A wheel motor's turning drum needs a cover on the robot's side, which also drives the parking brake. Distances run from the tyre's middle plane towards the robot.

- Drum: end face at 19 mm, bore 124 mm, six M4 threads on a 132 mm circle for M4 × 12 screws. The joint must keep out water. Inside the drum the magnet ring begins at 12 mm, and the windings, 103 mm across, reach to 14.5 mm.
- Tyre: its 140 mm bore reaches to 22 mm.
- Bearing 6003, 35 mm outside, from 14 to 24 mm; its outer ring turns under the load.
- Encoder ring: 45 mm bore, 54 mm outside, from 14 to 18 mm, true to the bearing.
- Brake disc: 38.2 mm square hole with its corners rounded to 47 mm across, from 27.2 to 30.2 mm, 7.5 N m.
- The brake's fixed housing begins at 25 mm and is 90 mm across. It has a 48 mm bore, 8 mm deep, round the axle.
- Wheel load 200 N, three times that on sills.
- 4,800 a year.

One piece has to centre on the drum, hold a bearing and drive a brake. I cast it in A356 in a permanent mould, then turn spigot, seal groove and bearing seat in one chucking, so that the bearing lines up with the drum.

The spigot is 123.94 mm, 0.06 mm under the drum's bore. Its groove takes an O-ring of 1.5 mm cord in 1.2 mm of depth, squeezed by a fifth. The flange is 139.6 mm across, to pass under the tyre, and 5 mm thick. It ends at 24 mm, 1 mm clear of the brake's housing.

The bearing seat is 0.015 mm under size, because the ring turns under load. A lip with a 30 mm bore behind it stops the bearing.

A 46 mm nose reaches to 31 mm, with four flats milled 38 mm apart. At 7.5 N m each of its four corners presses on the disc with about 145 N. The encoder ring has a machined seat and shoulder beside the bearing.

CAD program (build123d, mm):

```python
"""Hub cover. z = 0 is the tyre's middle plane and z points away from the robot, so the brief's distances are negative here."""

import math
from build123d import *

CLEAR = {3: 3.4, 4: 4.5, 5: 5.5, 6: 6.6, 8: 9}  # clearance holes
DRUM_D = 140
MAGNET_D, HUB_PCD, HUB_SCREWS, HUB_JOINT = 124, 132, 6, -19
INNER_BEARING = (17, 35, 10, -24)
BEARING_GRIP = 0.015  # the outer rings turn under the load, so their seats are tight (N7)
BRAKE_SQUARE = 38


def block(x0, x1, y0, y1, z0, z1):
    return Solid.make_box(x1 - x0, y1 - y0, z1 - z0, Plane((x0, y0, z0)))


def post(x, y, z0, z1, d0, d1=None):
    """An upright cylinder, or a cone from d0 at its foot to d1."""
    foot = Plane((x, y, z0))
    return Solid.make_cylinder(d0 / 2, z1 - z0, foot) if d1 is None else Solid.make_cone(d0 / 2, d1 / 2, z1 - z0, foot)


def polygon(plane, points, rounds=()):
    """A face through the points; rounds gives the radius at each, or 0."""
    with BuildSketch(plane) as shape:
        add(Face(Wire.make_polygon(points if sum(a[0] * b[1] - a[1] * b[0] for a, b in zip(points, [*points[1:], points[0]])) > 0 else points[::-1])))
        for point, radius in zip(points, rounds):
            if radius:
                fillet(shape.vertices().sort_by_distance((*point, 0))[0], radius)
    return shape.sketch.face()


def turned(profile):
    """A body of revolution about z from (diameter, z) points; a third number rounds that corner."""
    return Solid.revolve(polygon(Plane.XZ, [(p[0] / 2, p[1]) for p in profile], [sum(p[2:]) for p in profile]), 360, Axis.Z)


COVER_FACE, COVER_NOSE, SPIGOT_END, COVER_BOSS, SEAL_GROOVE = -24, -31, -13, 46, (121.6, -17, 2)
SQUARE_TO, ENCODER_SEAT, ENCODER_D, ENCODER_Z = COVER_FACE - 1, 45, 54, HUB_JOINT + 1  # the nose's square drives the brake's disc; the encoder ring has a machined seat and shoulder
COVER_D, SPIGOT_D = DRUM_D - 0.4, MAGNET_D - 0.06
HUB_HOLES = [(HUB_PCD / 2 * math.cos(2 * math.pi * k / HUB_SCREWS), HUB_PCD / 2 * math.sin(2 * math.pi * k / HUB_SCREWS)) for k in range(HUB_SCREWS)]


def cover_web():
    """The cover's inside as cast, from the spigot to the encoder ring's shoulder."""
    return [(MAGNET_D - 10, SPIGOT_END), (MAGNET_D - 12, HUB_JOINT, 3), (ENCODER_D + 4, HUB_JOINT), (ENCODER_D, ENCODER_Z)]


_, d, width, z = INNER_BEARING
(groove, start, wide), seat = SEAL_GROOVE, d - BEARING_GRIP
with BuildPart() as cover:
    add(turned([(d - 5, COVER_NOSE), (COVER_BOSS - 1, COVER_NOSE), (COVER_BOSS, COVER_NOSE + 0.5), (COVER_BOSS, COVER_FACE), (COVER_D, COVER_FACE), (COVER_D, HUB_JOINT), (SPIGOT_D, HUB_JOINT), (SPIGOT_D, start),
                (groove, start), (groove, start + wide), (SPIGOT_D, start + wide), (SPIGOT_D, SPIGOT_END - 0.5), (SPIGOT_D - 1, SPIGOT_END), *cover_web(),
                (ENCODER_SEAT, ENCODER_Z), (ENCODER_SEAT, z + width - 0.5), (ENCODER_SEAT - 1, z + width), (seat + 1, z + width), (seat, z + width - 0.5), (seat, z), (d - 5, z)]))
    add([block(BRAKE_SQUARE / 2, COVER_BOSS, -20, 20, COVER_NOSE, SQUARE_TO).rotate(Axis.Z, 90 * k) for k in range(4)], mode=Mode.SUBTRACT)
    add([post(x, y, COVER_FACE, HUB_JOINT, CLEAR[4]) for x, y in HUB_HOLES], mode=Mode.SUBTRACT)

result = cover.part
```
